Three motor leads run along the top of each quadcopter arm, right under the propeller. They must not lift, flap or rub through.

The arm's top is flat and 11 mm wide. Along one side stand two screw heads, 5.7 mm across, 48 and 57 mm inwards from the motor axis and 8 mm from the arm's middle line. Measured inwards from the motor axis, the motor's edge is at 18.5 mm and the body plates begin at 170 mm; the leads need some free length at both ends to bend. Each lead is at most 2.4 mm across. They can be threaded before their inner ends are soldered. On some arms, cable ties will be pulled tight around arm and cover. When an arm breaks, the cover must come off it with the leads still inside. 40,000 a year, outdoors, as light as possible.

The leads can be threaded from one end, so a plain closed tube does the job and needs no lid or clips. I saw it from extruded polycarbonate tube. At 40,000 a year that is 5.3 km of one profile, with no mould to pay for. Polycarbonate is tough enough for tight cable ties and flying grit.

Inside it is 7.6 × 3.8 mm. Three leads side by side take 7.2 mm, so they lie flat in one row with 0.4 mm to spare. A 0.8 mm wall makes the outside 9.2 × 5.4 mm, and 0.9 mm of arm stays free along each edge. The two screw heads clear the cover by 0.55 mm. The corners are rounded by 1.8 mm.

The length is 133 mm, from 23 to 156 mm from the motor axis. That leaves 4.5 mm beside the motor and 14 mm before the body for the leads to bend. Ends left square from the saw have sharp inner edges, which can cut into the leads at these bends. The mouths need at least 0.3 mm of rounding inside. I give both 0.4 mm, half the wall, milled with a small rounding cutter before the leads are threaded. Foam tape holds the flat underside, and it peels off when the arm is changed.

The model, in CadQuery:

```python
"""Wire cover. A polycarbonate sleeve for the three motor leads, on acrylic foam tape.

x = 0 is the inner end, 156 mm from the motor axis, and x runs outwards to the motor; y = z = 0 is the middle of the tube.
COVER_FROM and COVER_TO are counted outwards from the motor axis, so they are negative.
"""

import cadquery as cq

COVER_W, COVER_H, COVER_WALL, COVER_R, COVER_FROM, COVER_TO = 9.2, 5.4, 0.8, 1.8, -23, -156
MOUTH_R = 0.4  # rounds the inner edges of both ends, where the leads bend

bore = (
    cq.Workplane("YZ")
    .rect(COVER_W - 2 * COVER_WALL, COVER_H - 2 * COVER_WALL)
    .extrude(COVER_FROM - COVER_TO)
    .edges("|X")
    .fillet(COVER_R - COVER_WALL)
)
cover = (
    cq.Workplane("YZ")
    .rect(COVER_W, COVER_H)
    .extrude(COVER_FROM - COVER_TO)
    .edges("|X")
    .fillet(COVER_R)
    .cut(bore)
)
mouth_edges = [edge for end in cover.faces("<X or >X").vals() for edge in end.innerWires()[0].Edges()]
cover = cover.newObject(mouth_edges).fillet(MOUTH_R)

result = cover
```
